Design the outer half of a drone arm's folding joint; all distances run outward from the joint face. The inner half has two knuckles of 6.5 mm radius, 20.2 mm apart, on a vertical 6 mm pin that lies in the face's plane, 18 mm beside the arm's axis. A locking collar fits over both halves: its bore is 52.15 mm up to 17 mm, then a lip of 46.25 mm pulls inward; a 2 mm O-ring in the lip rubs on the outer half. Released, it slides out until its end is at 70.5 mm. A carbon tube of 40 mm carries on the arm, and two 6 mm leads, a 3 mm lead and an 8 mm hose pass through. The joint folds 145°. Locked, it carries 265 N of lift at 355 mm; unlocked, 133 N there. It is greased and sees pesticide mist. 2,400 a year.

Nearly every surface is round about the arm's axis, so the part is turned from 6061-T6; only the knuckle's end is milled. Hard anodising protects the faces on which the collar slides. The head is 52 mm across and ends in a 3 mm shoulder at 17 mm, where the lip pulls. Behind it a 46 mm sleeve runs to 78 mm, long enough for the released collar, with the tube's cross screws at 74 mm, just beyond it. The tube is bonded into a 40.1 mm socket 56 mm deep, and a 26 mm way takes leads and hose. The middle knuckle is 20 mm high, with a 6.2 mm hole so that the locked joint doesn't load the pin. The 26 mm way leaves 5.3 mm of metal beside the hole at mid-height, and more above and below. Unlocked, 47 N m bends it; reckoned with 5.3 mm throughout, that makes 47,000 / (5.3 × 20² / 6) = 133 MPa, well below yield. A bevel beside the knuckle stops the fold.

CAD program (CadQuery, mm):

```python
"""Hinge tongue."""

from math import asin, cos, pi, radians, sin
import cadquery as cq

TUBE_BORE = 36
SOCKET_D = 40.1
SLEEVE_D = 46
HEAD_D = 52
WAY_D = 26
TONGUE_L = 78
SOCKET_FLOOR = 22
HEAD_L = 17
PIN_X = 18
PIN_D = 6
PIN_PLAY = 0.2
KNUCKLE_R = 6.5
TONGUE_W = 20
KNUCKLE_FILLET, RECESS_X, RECESS_R, RECESS_DEPTH, FOLD = 5.2, 3.5, 4, 11, 145
TONGUE_SCREW_Z = 74
KEY_SCREW = 3
RING_GROOVES = (45, 57)
GROOVE_W, GROOVE_D = 2.4, 45.4  # shallow vees, which the collar's O-ring rides over without leaving the metal
COLLAR_D = 62


def turned(profile):
    """Revolves a profile of (diameter, z) about Z."""
    return cq.Workplane("XZ").polyline([(d / 2, z) for d, z in profile]).close().revolve(360, (0, 0, 0), (0, 1, 0))


def sleeve_bore(length):
    """Socket for the tube, then the way for the cables."""
    return [(SOCKET_D + 1, length), (SOCKET_D, length - 0.5), (SOCKET_D, SOCKET_FLOOR), (TUBE_BORE, SOCKET_FLOOR), (WAY_D, SOCKET_FLOOR - 10), (WAY_D, -KNUCKLE_R)]


TONGUE_SKIN = [(HEAD_D, -KNUCKLE_R), (HEAD_D, HEAD_L - 0.5), (HEAD_D - 1, HEAD_L), (SLEEVE_D, HEAD_L), (SLEEVE_D, TONGUE_L - 0.5), (SLEEVE_D - 1, TONGUE_L)]


def knuckle_path():
    """The side outline round the pin as (x, z): from the joint face over the knuckle to the bevel that stops the fold. Three arcs by three points each, then a line."""
    bevel, lift = radians(90 - FOLD / 2), asin(KNUCKLE_FILLET / (KNUCKLE_R + KNUCKLE_FILLET))
    polar = lambda r, a: cq.Vector(PIN_X + r * cos(a), -r * sin(a), 0)
    foot, first, last = (KNUCKLE_R + KNUCKLE_FILLET) * cos(lift), pi, bevel - pi / 2

    def blend(a, b):
        c = polar(KNUCKLE_R + KNUCKLE_FILLET, b)
        middle = (polar(foot, a) + polar(KNUCKLE_R, b)) * 0.5
        return c + (middle - c).normalized() * KNUCKLE_FILLET

    points = [polar(foot, first), blend(first, first - lift), polar(KNUCKLE_R, first - lift), polar(KNUCKLE_R, (first + last) / 2),
              polar(KNUCKLE_R, last + lift), blend(last, last + lift), polar(foot, last), polar(30, last)]
    return [(p.x, p.y) for p in points]


tongue = turned(TONGUE_SKIN + sleeve_bore(TONGUE_L))
for z in RING_GROOVES:
    tongue = tongue.cut(turned([(GROOVE_D, z), (2 * SLEEVE_D - GROOVE_D, z - GROOVE_W), (2 * SLEEVE_D - GROOVE_D, z + GROOVE_W)]))

path = knuckle_path()
clearance = (
    cq.Workplane("XZ")
    .moveTo(*path[0])
    .threePointArc(path[1], path[2])
    .threePointArc(path[3], path[4])
    .threePointArc(path[5], path[6])
    .lineTo(*path[7])
    .lineTo(COLLAR_D, path[7][1])
    .lineTo(COLLAR_D, -10)
    .lineTo(-COLLAR_D, -10)
    .lineTo(-COLLAR_D, 0)
    .close()
    .extrude(COLLAR_D, both=True)
)
key_screw = cq.Workplane("YZ").moveTo(0, TONGUE_SCREW_Z).circle(KEY_SCREW / 2).extrude(COLLAR_D, both=True)
recess = (
    cq.Workplane("XY", origin=(RECESS_X, TONGUE_W / 2, -10))
    .box(COLLAR_D - RECESS_X, COLLAR_D - TONGUE_W / 2, RECESS_DEPTH + 10, centered=False)
    .edges("|Z")
    .fillet(RECESS_R)
)
pin = cq.Workplane("XZ").moveTo(PIN_X, 0).circle((PIN_D + PIN_PLAY) / 2).extrude(COLLAR_D, both=True)

result = tongue.cut(clearance).cut(key_screw).cut(recess).cut(recess.mirror("XZ")).cut(pin)
```
